Lower of two parallel centre plates, 24 mm apart, in a six-armed outdoor drone; 150 a year. Datum: plate centre, in mm.

- M3 fixings:
  - arm clamps (±76.5, ±13), (±122, ±13)
  - arm pivots (±31, ±53.7)
  - arm clips (±72, ±39.2), (±82, ±39.2), (±43.9, ±105.1), (±38.9, ±96.5)
  - posts (±80, ±24), (0, ±30)
  - legs (±84, ±7), (±114, ±7)
  - boards (±25, ±28.5), (19, −99), (−19, −84)
  - cord release (−57, 0), (5, 0)
- Four arms swing 60° outwards from parallel to x. Each carries a sprung button, 22 to 30 along the arm from its pivot and 12.1 to 19.1 to its trailing side, dipping 1.7 into the plate. It locks the open arm until a fingertip lifts it, and rests freely when folded.
- Leads pass down near (0, 57).
- The converter at y = −91 needs air.
- Each pivot presses down with 215 N.

The plate is mostly a hole pattern, so I rout it from 2 mm woven carbon laminate, for which phenolic laminate stands in the parts list: one program and no tooling. Carbon conducts, so a film covers it under the distribution board. At 2 mm it is also thicker than the button's 1.7 mm dip, so nothing stands out below.

A disc of 117 mm radius covers most fixings. The outer clamp holes lie beyond it, so a lobe at each end reaches out to 127 mm and leaves 3.4 mm of material outside them. Four more lobes strengthen the edge at the outer clip holes, which would otherwise be 1.5 mm from it.

The open arm's button drops into a 14.5 × 13.5 mm window. Its locking edge stands 0.3 mm from the button, and the rest leaves room for a fingertip. The folded arm's window is only 7.6 mm wide, so its long edge meets the button's ramp and lifts it as the arm is pulled open.

One of two 42 × 24 mm ovals passes the leads, and six 14 × 3 mm slots let air reach the converter. All fixing holes are 3.2 mm.

CAD program (FreeCAD, mm):

```python
"""Bottom plate."""

import math

import FreeCAD as App
import Part
from FreeCAD import Vector

PIVOT_R = 62  # centre to an arm's pivot
ARM_STEP = 60  # between open arms, and the swing of an arm
PLATE_T = 2
M3_CLEAR = 3.2
PLATE_R, LOBE_R, LOBE_TIP, LOBE_ROOT, CORNER_R = 117, 127, 31, 50, 2
BRIDGE_POSTS = [(0, 30), (0, -30)]  # the two posts nearest the plate's centre
OVAL_Y, OVAL = 52, (42, 24)
VENT_Y, VENT_PITCH, VENT, VENT_COUNT = -101, 5.6, (14, 3), 6
CLAMP_PITCH = 26
CLAMP_X = (76.5, 122)
SLEEVE_W = 23
CATCH_L = 30
CATCH_W = 7
CATCH_SLIT = 0.6
BUTTON_L = 8
CATCH_WINDOW, CATCH_WINDOW_R, CATCH_PLAY = (14.5, 13.5), 1.5, 0.3  # with room for a fingertip
FOLDED_WINDOW = (CATCH_WINDOW[0], CATCH_W + 2 * CATCH_PLAY)  # its long edge lifts the folded arm's button by the ramp, clear of its far end
CATCH_Y = SLEEVE_W / 2 + CATCH_SLIT + CATCH_W  # the button's locking face
CLIP_AT = 46
CLIP_SCREW_Y, CLIP_PITCH = 14.5, 10
TRAY_POSTS = (160, 48)
CONVERTER_Y = -91.5
CONVERTER_HOLES = [(19, -7.5), (-19, 7.5)]
BOARD_HOLES = (50, 57)
LEG_MOUNT_X = 99
LEG_MOUNT_SCREWS = (30, 14)
RELEASE_SCREWS = (-35, 27)
THROAT_X = 22


def polar(radius, angle):
    return radius * math.cos(math.radians(angle)), radius * math.sin(math.radians(angle))


def corners(size):
    return [(i * size[0] / 2, j * size[1] / 2) for i in (1, -1) for j in (1, -1)]


def at(x, y, angle=0):
    return App.Placement(Vector(x, y, 0), App.Rotation(Vector(0, 0, 1), angle))


def flat(place):
    return place.Base.x, place.Base.y


ARMS = range(6)
SWING = (1, 2, 4, 5)
OPENS = {1: 1, 2: -1, 4: 1, 5: -1}  # the sense in which an arm opens
ROOT = [at(*polar(PIVOT_R, k * ARM_STEP), 180 * (k in (2, 3, 4))) for k in ARMS]
OPEN = {k: ROOT[k] * at(0, 0, OPENS[k] * ARM_STEP) for k in SWING}
CLIPS = [ROOT[k] * at(CLIP_AT, 0, 180 * (OPENS[k] > 0)) for k in SWING] + [OPEN[k] * at(CLIP_AT, 0, 180 * (OPENS[k] < 0)) for k in SWING]
CLIP_HOLES = [flat(c * at(s * CLIP_PITCH / 2, CLIP_SCREW_Y)) for c in CLIPS for s in (-1, 1)]
ROOT_HOLES, RIM_HOLES = (corners((2 * x, CLAMP_PITCH)) for x in CLAMP_X)
PIVOT_HOLES = [flat(ROOT[k]) for k in SWING]
POST_HOLES = corners(TRAY_POSTS) + BRIDGE_POSTS
FRAME_HOLES = CLIP_HOLES + ROOT_HOLES + RIM_HOLES + PIVOT_HOLES + POST_HOLES
CATCH_WINDOWS = [OPEN[k] * at(CATCH_L + CATCH_WINDOW_R - CATCH_WINDOW[0] / 2, OPENS[k] * (CATCH_WINDOW[1] / 2 - CATCH_Y - CATCH_PLAY)) for k in SWING]
FOLDED_WINDOWS = [ROOT[k] * at(CATCH_L - BUTTON_L - CATCH_WINDOW_R + FOLDED_WINDOW[0] / 2, OPENS[k] * (CATCH_W / 2 - CATCH_Y)) for k in SWING]
LEG_HOLES = [(s * LEG_MOUNT_X + x, y) for s in (1, -1) for x, y in corners(LEG_MOUNT_SCREWS)]
SPACER_HOLES = corners(BOARD_HOLES) + [(x, CONVERTER_Y + y) for x, y in CONVERTER_HOLES]
RELEASE_HOLES = [(x - THROAT_X, 0) for x in RELEASE_SCREWS]  # so the cord release's throat, which holds the cord, hangs at x = 0, under the centre of mass


def fillet_uprights(solid, radius):
    uprights = [e for e in solid.Edges if abs(e.CenterOfMass.z - PLATE_T / 2) < 1e-6]
    return solid.makeFillet(radius, uprights)


def plate_outline():
    root = math.sqrt(PLATE_R ** 2 - (LOBE_ROOT / 2) ** 2)
    lobe = [(root, -LOBE_ROOT / 2), (LOBE_R, -LOBE_TIP / 2), (LOBE_R, LOBE_TIP / 2), (root, LOBE_ROOT / 2)]
    lobes = [[at(0, 0, k * ARM_STEP).multVec(Vector(x, y, 0)) for x, y in lobe] for k in ARMS]
    edges = []
    for k in ARMS:
        points = lobes[k]
        edges += [Part.LineSegment(a, b).toShape() for a, b in zip(points, points[1:])]
        middle = Vector(*polar(PLATE_R, (k + 0.5) * ARM_STEP), 0)
        edges.append(Part.Arc(points[-1], middle, lobes[(k + 1) % len(ARMS)][0]).toShape())
    return Part.Face(Part.Wire(edges))


def slot(length, width):
    x, r = (length - width) / 2, width / 2
    edges = [
        Part.LineSegment(Vector(-x, -r, 0), Vector(x, -r, 0)),
        Part.Arc(Vector(x, -r, 0), Vector(x + r, 0, 0), Vector(x, r, 0)),
        Part.LineSegment(Vector(x, r, 0), Vector(-x, r, 0)),
        Part.Arc(Vector(-x, r, 0), Vector(-x - r, 0, 0), Vector(-x, -r, 0)),
    ]
    return Part.Face(Part.Wire([e.toShape() for e in edges])).extrude(Vector(0, 0, PLATE_T))


def window(length, width):
    box = Part.makeBox(length, width, PLATE_T, Vector(-length / 2, -width / 2, 0))
    return fillet_uprights(box, CATCH_WINDOW_R)


plate = fillet_uprights(plate_outline().extrude(Vector(0, 0, PLATE_T)), CORNER_R)

cutouts = [(slot(*OVAL), at(0, s * OVAL_Y)) for s in (-1, 1)]
cutouts += [(slot(*VENT), at((i - (VENT_COUNT - 1) / 2) * VENT_PITCH, VENT_Y, 90)) for i in range(VENT_COUNT)]
cutouts += [(window(*CATCH_WINDOW), place) for place in CATCH_WINDOWS]
cutouts += [(window(*FOLDED_WINDOW), place) for place in FOLDED_WINDOWS]
tools = [shape.transformed(place.toMatrix()) for shape, place in cutouts]
for x, y in FRAME_HOLES + LEG_HOLES + SPACER_HOLES + RELEASE_HOLES:
    tools.append(Part.makeCylinder(M3_CLEAR / 2, PLATE_T, Vector(x, y, 0)))

result = plate.cut(tools)
Part.show(result)
```
